- Holds eight hinged legs and two drive bars down in a toy's head, and carries the swivel of its front wheel.
- Datum: x from the centre line, y rearward, z up from the floor.
- Leg posts, 4.6 mm tapering to 4.4 mm at the top, at x, y: ±22, −25.5; ±17, −8.2; ±30.5, 6.8; ±17, 16.5. Tops at z 29.6, each with a pilot for a 2.2 mm tapping screw.
- The legs at ±22 and ±30.5 end at z 27.2 and need a stop just above. The bars lie at z 27.4 to 29.4 over the posts at ±17.
- Swivel post at 0, −3: 5 mm, from z 24.3, tapering 3° a side to a point at z 41. It carries about 1.5 N.
- Keep clear: a tank, x ±9.3, ahead of y −11.8; its 4.4 mm bosses at x ±13.4, ahead of y −27.6; two 7.4 mm towers at ±27.5, −1.6; the head's shell, inside an oval of x ±34.5 and y −43 to 46, with tongues that reach in to x ±31.6 just ahead of y −8.5.
- Two 0.8 mm wires pass at x −11, y 23.5, z 39.5.
- A pushed leg loads an outer post with 160 N sideways.
- 100,000 a year.

One plate can tie all eight post tops together, and that matters most: a single post pushed with 160 N would bend too far alone. The plate is 1.8 mm ABS, screwed to every post. It lies at z 29.6, 0.2 mm above the bars, so they slide freely.

At the four outer posts, 6.6 mm bushes reach down to z 27.4. They fit over the posts, which locates the plate, and stop 0.2 mm above the legs.

The swivel runs in a blind, tapered sleeve from z 24.3 to 41. Its length of nearly 17 mm keeps the wheel upright, and the post's point carries the weight at the closed top, where friction has little leverage. Two cross ribs, 1.3 mm thick and 4 mm high, stiffen the plate beside the sleeve.

The front is notched to x ±10.6 for the tank, and two holes clear the towers. Two slim posts hold the wires between them. All of it draws straight up and down, so the mould needs no slides.

The part in CadQuery (millimetres):

```python
"""Retainer."""

import math
import cadquery as cq

FINE = 0.7  # degrees, on ribs, bosses and in bores
PLAY = 0.2  # on the diameter of a moulded running fit
CLEAR_D = 2.4
SIDES = (1, -1)  # left, right
BAR_X = 17
PIVOTS = ((22, -25.5), (BAR_X, -8.2), (30.5, 6.8), (BAR_X, 16.5))
PIVOT_D = 4.6
BUSH_D = 6.6
TAIL_Z = 21.5
TAIL_H = 5.7
BAR_Z = TAIL_Z + TAIL_H + 0.2
BAR_T = 2
RETAINER_Z, RETAINER_T = BAR_Z + BAR_T + 0.2, 1.8
RETAINER_EDGE = [(10.6, -11.3), (10.6, -24), (19.5, -29.2), (23.8, -29), (26.8, -24), (31, -8), (33.5, -2), (33.3, 9), (29.5, 21), (26, 26.5)]
WIRE_X, WIRE_Z, WIRE_GATE_Y = -11, 39.5, 23.5  # two wires lie side by side between two slim posts
TOWERS = ((27.5, -1.6, 45), (26, 41, 45), (34.5, 128, 36))  # x, y, top
TOWER_D = 7.1
THIN_WIRE = 0.8
SWIVEL_Y = -3
SWIVEL_D, SWIVEL_TOP, SWIVEL_TAPER = 5, 41, 3  # a tapered post that carries the head on its point
FORK_Z = (21.6, 24)
SLEEVE_Z = FORK_Z[1] + 0.3


def rise(angle):
    return math.tan(math.radians(angle))


def cone(d, start, end, at=(0, 0), draft=FINE):
    """A boss or a core pin: d across at start, and wider by its draft toward end."""
    long = abs(end - start)
    way = cq.Vector(0, 0, math.copysign(1, end - start))
    return cq.Workplane(obj=cq.Solid.makeCone(d / 2, d / 2 + long * rise(draft), long, cq.Vector(*at, start), way))


SCREW_TOWERS = [(side * x, y, top) for x, y, top in TOWERS for side in SIDES]
POSTS = [(side * x, y) for x, y in PIVOTS for side in SIDES]


def swivel_socket(grow=0):
    """Blind and tapered; it is greased."""
    return cone(SWIVEL_D + PLAY + 2 * grow, SLEEVE_Z, SWIVEL_TOP + grow, (0, SWIVEL_Y), -SWIVEL_TAPER)


top, odd = RETAINER_Z + RETAINER_T, [(side * x, y) for x, y in PIVOTS[::2] for side in SIDES]

edge = RETAINER_EDGE + [(-x, y) for x, y in reversed(RETAINER_EDGE)]
outline = cq.Sketch().polygon(edge + edge[:1]).vertices().fillet(1.5)
retainer = (
    cq.Workplane("XY", origin=(0, 0, RETAINER_Z))
    .placeSketch(outline)
    .extrude(RETAINER_T)
    .pushPoints(odd)
    .circle(BUSH_D / 2 + 0.1)
    .extrude(RETAINER_T)
    .pushPoints([(x, y) for x, y, _ in SCREW_TOWERS[:2]])
    .circle(TOWER_D / 2 + 0.6)
    .cutBlind(RETAINER_T)
)

for at in odd:
    retainer = retainer.union(cone(BUSH_D, BAR_Z, top - 1, at))  # they find the posts, and keep the odd legs down

above = cq.Workplane("XY", origin=(0, SWIVEL_Y, top - 1)).rect(18, 18).extrude(20)
retainer = retainer.union(swivel_socket(1.3).intersect(above))
retainer = retainer.union(cone(SWIVEL_D + 2.6, SLEEVE_Z, top - 1, (0, SWIVEL_Y), 0.5))

for side in SIDES:
    retainer = retainer.union(cone(2, WIRE_Z + 2.5, top - 1, (WIRE_X + side * (THIN_WIRE + 1.05), WIRE_GATE_Y)))

ribs = (
    cq.Workplane("XY", origin=(0, SWIVEL_Y, top - 0.2))
    .pushPoints([(0, -1.8), (0, 1.8)])
    .rect(43, 1.3)
    .extrude(4.2, taper=FINE)
)
retainer = retainer.union(ribs).cut(swivel_socket())

for at in odd:
    retainer = retainer.cut(cone(PIVOT_D + 0.1, RETAINER_Z, BAR_Z - 1, at))

retainer = retainer.cut(cone(SWIVEL_D, SLEEVE_Z + 0.5, SLEEVE_Z - 0.1, (0, SWIVEL_Y), 45))  # lead-in

screw_holes = (
    cq.Workplane("XY", origin=(0, 0, top))
    .pushPoints(POSTS)
    .circle(CLEAR_D / 2)
    .extrude(10, both=True)
)
result = retainer.cut(screw_holes)
```
